This is the lowest shell of a restaurant robot, which hides chassis and wheels. Its datum is the floor under the robot's centre. It continues the skirt above it: a rounded square 552 mm across at the floor, narrowing gently upward. The skirt's lower edge sweeps from 104.5 mm high in front to 295 mm at the back, and a band fixed to the skirt laps the joint from outside and must lift off freely.

The chassis inside is 524 mm square with 175 mm corners; at the back a tail sticks out 8 mm. Wheel ends reach 249 mm to each side. At the back, a battery 150 mm wide slides out between 37 and 112 mm height. Ramps of 1:12 begin 79 mm behind the front edge when the front casters reach them. Chairs and shoes will knock it. 120 a year.

At 120 a year a shell this large calls for a cheap tool, so it is vacuum formed from ABS with a 3 mm wall. The shape narrows upward all the way, so it comes off its form without side pieces. It is formed as a closed hood; the top is sawn off and the edge routed.

The outside stands 0.5 mm inside the skirt's surface, so the lapping band can lift away without scraping. The upper edge runs 2 mm below the skirt's edge, from 102.5 mm in front to 293 mm at the back.

Its hem is 28 mm above the floor. At a ramp's foot the front overhang needs 79 / 12 = 7 mm, so it clears well. The battery opening is 172 × 94 mm with 12 mm corners, from 35 to 129 mm high: 11 mm beside the battery on each side, and finger room above it.

The part in build123d (millimetres):

```python
"""Plinth."""

import functools
import math
from build123d import *

BELL = ((0, 276, 276, 3), (95, 274, 274, 3), (190, 267, 267, 3), (285, 252, 257, 2.9), (380, 230, 240, 2.8),
        (475, 208, 218, 2.7), (570, 188, 193, 2.7), (665, 174, 171, 2.7), (760, 161, 151, 2.8))
STEP = 15
BAND_TOP = tuple(zip(range(0, 181, STEP), (119, 119, 119, 123, 143, 180, 227, 268, 298, 316, 324, 326, 326)))
BAND_LOW = tuple(zip(range(0, 181, STEP), (88, 88, 88, 89, 101, 128, 168, 205, 234, 252, 260, 262, 262)))
SPLIT_GAP = 2
SKIRT_EDGE = tuple((turn, (top + low + SPLIT_GAP) / 2) for (turn, top), (_, low) in zip(BAND_TOP, BAND_LOW))
PLINTH_EDGE = tuple((turn, z - SPLIT_GAP) for turn, z in SKIRT_EDGE)
SHELL = 3
HEM = 28
PLINTH_SET = 0.5  # the plinth stands back from the band, which lifts off with the skirt
BATTERY_WAY = (172, 94)
BATTERY_DOOR_Z = 82
HATCH_PROUD = 7
HATCH_LEDGE = 10
HATCH_CORNER = 12
CUT = Mode.SUBTRACT


def blend(rows, at):
    """The sizes of a table anywhere, on a fair curve."""
    step = rows[1][0] - rows[0][0]
    wide = [[2 * a - b for a, b in zip(rows[0], rows[1])], *rows, [2 * a - b for a, b in zip(rows[-1], rows[-2])]]
    k = min(max(int((at - rows[0][0]) // step), 0), len(rows) - 2)
    t = (at - rows[k][0]) / step
    shares = ((1 - t) ** 3, 3 * t**3 - 6 * t**2 + 4, -3 * t**3 + 3 * t**2 + 3 * t + 1, t**3)
    return [sum(s * row[i] for s, row in zip(shares, wide[k:k + 4])) / 6 for i in range(1, len(rows[0]))]


def skin(rows, z, turn, out=0):
    """The point at height z and so many degrees from the front, on the surface that lies out above the skin."""
    if out:
        n = normal(rows, z, turn)
        return skin(rows, z, turn) + Vector(n.X, n.Y, 0) * (out / (n.X**2 + n.Y**2))
    wide, deep, full = blend(rows, z)
    s, c = math.sin(math.radians(turn)), math.cos(math.radians(turn))
    r = (abs(s) ** full + abs(c) ** full) ** (-1 / full)
    return Vector(wide * r * s, -deep * r * c, z)


def normal(rows, z, turn):
    around = skin(rows, z, turn + 0.1) - skin(rows, z, turn - 0.1)
    return around.cross(skin(rows, z + 0.1, turn) - skin(rows, z - 0.1, turn)).normalized()


def loop(point, count=48):
    """A closed curve round the body through point(turn)."""
    return Edge.make_spline([point(140 + k * 360 / count) for k in range(count)], periodic=True, parameters=list(range(count + 1)))


@functools.cache
def hull(rows, low, high, out=0, top=0, bottom=0):
    """The solid inside a skin, from low to high; top and bottom are the radii of its edges."""
    count = max(round(2 * (high - low) / (rows[1][0] - rows[0][0])), 1) if len(rows) > 2 else 1
    with BuildPart() as part:
        add(Solid.make_loft([Wire([loop(lambda turn: skin(rows, low + (high - low) * k / count, turn, out))]) for k in range(count + 1)]))
        for radius, end in ((top, -1), (bottom, 0)):
            if radius:
                fillet(part.faces().filter_by(GeomType.PLANE).sort_by(Axis.Z)[end].edges(), radius)
    return part.part


def edge_point(rows, edge, turn, out=0):
    return skin(rows, blend(edge, abs((turn + 180) % 360 - 180))[0], turn, out)


@functools.cache
def past_edge(rows, edge, way):
    """All that lies above (1) or below (-1) an edge which runs round the body, as a left and a right half."""
    def run(side, factor):
        points = [edge_point(rows, edge, side * k * 2.5) for k in range(73)]
        return Edge.make_spline([(factor * p.X, factor * p.Y, p.Z) for p in points], parameters=list(range(73)))
    return [Solid.extrude(Face.make_surface_from_curves(run(side, 0.6), run(side, 1.6)), (0, 0, 400 * way)) for side in (1, -1)]


def leaning(rows, z, turn, lean, proud=0):
    """The plane of a panel at the front (0) or the back (180): x across, z outward."""
    way = -1 if turn == 0 else 1
    out = Vector(0, way * math.cos(math.radians(lean)), math.sin(math.radians(lean)))
    return Plane(origin=skin(rows, z, turn) + out * proud, x_dir=(-way, 0, 0), z_dir=out)


BATTERY_PLANE = leaning(BELL, BATTERY_DOOR_Z, 180, 0, HATCH_PROUD)


def window(size):
    """The opening in a shell behind a hatch frame."""
    with BuildSketch() as sketch:
        RectangleRounded(size[0] - 2 * HATCH_LEDGE, size[1] - 2 * HATCH_LEDGE, HATCH_CORNER)
    return sketch.sketch


def battery_way():
    return window([size + 2 * HATCH_LEDGE for size in BATTERY_WAY])


with BuildPart() as part:
    add(hull(BELL, HEM, 330, -PLINTH_SET))
    add(hull(BELL, HEM - 10, 340, -PLINTH_SET - SHELL), mode=CUT)
    add(past_edge(BELL, PLINTH_EDGE, 1), mode=CUT)
    extrude(BATTERY_PLANE * battery_way(), amount=-30, mode=CUT)

result = part.part
```
